Design the shaft of a 750 W servo motor, 50,000 a year. Stations are from the mounting face; minus is toward the rear.

- Drive end: 19 h6, ending at +40, with a 6 x 6 x 25 key 5 mm from the end and an M5 thread 20 deep.
- Oil seal for a 20 mm shaft, from +3 to -2.
- Front bearing, bore 20, from -4.5 to -16.5, pushed on from the drive end.
- Rotor core, bore 24, from -24.5 to -72.5, with tabs 3.9 wide reaching in 1.6. A 4 mm ring of 23.97 bore is shrunk on at each end.
- Rear bearing, bore 15, from -88.5 to -99.5, secured by a 1 mm circlip.
- Encoder hub, bore 9 and 4.3 deep, seated at -102.5 and held by an M3 screw.

The end carries 392 N sideways and 147 N lengthwise. Torque peaks at 7.2 Nm, and speed at 5,000 rpm.

The diameters step up from both ends to a 27 mm collar between the front bearing and the core, so each piece slides on from its own end.

The front bearing has to pass the seal's track. That track is therefore 19.9 ±0.02 mm, 0.1 under the bearing's bore, and the seat behind it is 20.01. A track of 19.8 would give the bearing more room, but is too thin for the seal: a 20 mm lip needs a shaft to h11, 19.87 to 20.00, and 19.8 misses that by 0.07. The core's seat is 24.03, and the rear bearing's 15.01.

Bending is worst in the 19.5 mm wheel relief at the front bearing's shoulder. There 237 N from the rear bearing, 79.5 mm away, gives 26 MPa, which is low for C45. Peak torque adds about 5 MPa in the 19 mm end.

The shaft is turned from both ends, and its two keyways are milled: 3.5 deep for the key, 2 deep for the core's tabs. The seal's track is induction hardened against wear. The seats are then ground between centres, so they run true to each other, and reliefs at the shoulders give the wheel room.

The part in build123d (millimetres):

```python
"""Shaft."""

from math import radians, tan
from build123d import *

CAP_FOOT = -98
LEAD_IN = 0.5
M3 = 3
DECK_H = 1.5
DECK = CAP_FOOT - DECK_H
FRONT_BEARING, REAR_BEARING, SEAL = (20, 42, 12), (15, 35, 11), (20, 32, 5)
SEAT_TIGHT = 0.01
WAVE_GAP = 1.5
FRONT_FLOOR, TRACK_D = -3, SEAL[0] - 0.1  # ±0.02: within h11 for the seal's lip, and the bearing slips over it without touching
FRONT_SEAT, REAR_SEAT = FRONT_FLOOR - WAVE_GAP - FRONT_BEARING[2], DECK + REAR_BEARING[2]
SHAFT_D, SHAFT_OUT, SHAFT_STEP = 19, 40, 4
KEY_W, KEY_LEN, KEY_DEPTH, KEY_BACK, KEY_TIGHT = 6, 25, 3.5, 5, 0.02
END_THREAD, END_DEPTH, END_MOUTH, STUB_MOUTH = 5, 20, 7, 4.6
COLLAR_D, FRONT_SHOULDER_D, CORE_SEAT_D, CORE_TIGHT, NECK_D, STUB_D, STUB_LEN, STUB_THREAD = 27, 24.6, 24, 0.03, 20.5, 9, 4, 10
RELIEF_W = 2
RELIEF_DEPTH = 0.25
CLIP_D = 14.3
CLIP_W = 1.1
HUB_SEAT = DECK - 3
SHEET = 0.5
SHEETS = 96
STACK_FRONT = -24.5
STACK = SHEET * SHEETS
STACK_REAR = STACK_FRONT - STACK
TAB_W = 4
TAB_WAY = 2
BALANCE_T = 4
COLLAR_REAR, CORE_SEAT_END = STACK_FRONT + BALANCE_T, STACK_REAR - BALANCE_T - 1


def section(points):
    """Half section (radius, z) of a round piece."""
    with BuildSketch(Plane.XZ) as half:
        with BuildLine():
            Polyline(*points, close=True)
        make_face()
    return half.sketch


def shaft_steps(stock=0.0):
    """Outline (radius, z) of the shaft from each end to the collar, with stock on the faces that are ground."""
    end, front, rear = SHAFT_D / 2 + stock, (FRONT_BEARING[0] + SEAT_TIGHT) / 2 + stock, (REAR_BEARING[0] + SEAT_TIGHT) / 2 + stock
    core, stub, collar, neck, c = (CORE_SEAT_D + CORE_TIGHT) / 2 + stock, (STUB_D - 0.02) / 2 + stock, COLLAR_D / 2, NECK_D / 2, LEAD_IN
    lead = c + stock
    track, seat_end, face = TRACK_D / 2 + stock, FRONT_FLOOR - WAVE_GAP, FRONT_SHOULDER_D / 2
    drive = [(end - lead - c, SHAFT_OUT), (end, SHAFT_OUT - lead - c), (end, SHAFT_STEP + 1 - 2 * stock), (track, SHAFT_STEP - 2 * stock), (track, seat_end + 1), (front, seat_end),
             (front, FRONT_SEAT), (face, FRONT_SEAT), (collar, FRONT_SEAT + face - collar), (collar, COLLAR_REAR + c)]
    tail = [(stub - lead, HUB_SEAT - STUB_LEN), (stub, HUB_SEAT - STUB_LEN + lead), (stub, HUB_SEAT), (rear - lead, HUB_SEAT), (rear, HUB_SEAT + lead), (rear, REAR_SEAT), (neck, REAR_SEAT),
            (neck, CORE_SEAT_END), (core - lead, CORE_SEAT_END), (core, CORE_SEAT_END + 2 * lead), (core, COLLAR_REAR), (collar - c, COLLAR_REAR)]
    return drive, tail


FRONT_GROOVES = [(FRONT_BEARING[0] - 2 * RELIEF_DEPTH, FRONT_SEAT, RELIEF_W)]
REAR_GROOVES = [(CORE_SEAT_D - 2 * RELIEF_DEPTH, COLLAR_REAR - CLIP_W, CLIP_W), (REAR_BEARING[0] - 2 * RELIEF_DEPTH, REAR_SEAT - CLIP_W, CLIP_W),
                (CLIP_D, DECK - CLIP_W, CLIP_W), (STUB_D - 2 * RELIEF_DEPTH, HUB_SEAT - CLIP_W, CLIP_W)]
KEY_MID = SHAFT_OUT - KEY_BACK - KEY_LEN / 2

drive, tail = shaft_steps()
rear_end = HUB_SEAT - STUB_LEN
with BuildPart() as shaft:
    revolve(section([(0, SHAFT_OUT), *drive, *tail[::-1], (0, rear_end)]), Axis.Z)
    for d, z, w in FRONT_GROOVES + REAR_GROOVES:
        revolve(section([(d / 2, z), (COLLAR_D, z), (COLLAR_D, z + w), (d / 2, z + w)]), Axis.Z, mode=Mode.SUBTRACT)
    # tapped centres
    for z, way, d, core, depth, mouth in ((SHAFT_OUT, -1, END_THREAD, 4.2, END_DEPTH, END_MOUTH), (rear_end, 1, M3, 2.5, STUB_THREAD, STUB_MOUTH)):
        hole = [(0, 0), (mouth / 2, 0), (d / 2, (mouth - d) / 2 / tan(radians(30))), (d / 2, depth), (core / 2, depth), (core / 2, depth + 3), (0, depth + 3)]
        revolve(section([(r, z + way * s) for r, s in hole]), Axis.Z, mode=Mode.SUBTRACT)
    # keyways for the key and for the laminations' tabs
    with BuildSketch(Plane.ZX.offset(SHAFT_D / 2 - KEY_DEPTH)):
        with Locations((KEY_MID, 0)):
            SlotOverall(KEY_LEN, KEY_W - KEY_TIGHT)
    extrude(amount=KEY_W, mode=Mode.SUBTRACT)
    with BuildSketch(Plane.ZX.offset(CORE_SEAT_D / 2 - TAB_WAY)):
        SlotCenterPoint(((STACK_FRONT + CORE_SEAT_END) / 2, 0), (STACK_FRONT, 0), TAB_W)
    extrude(amount=TAB_W, mode=Mode.SUBTRACT)

result = shaft.part
```
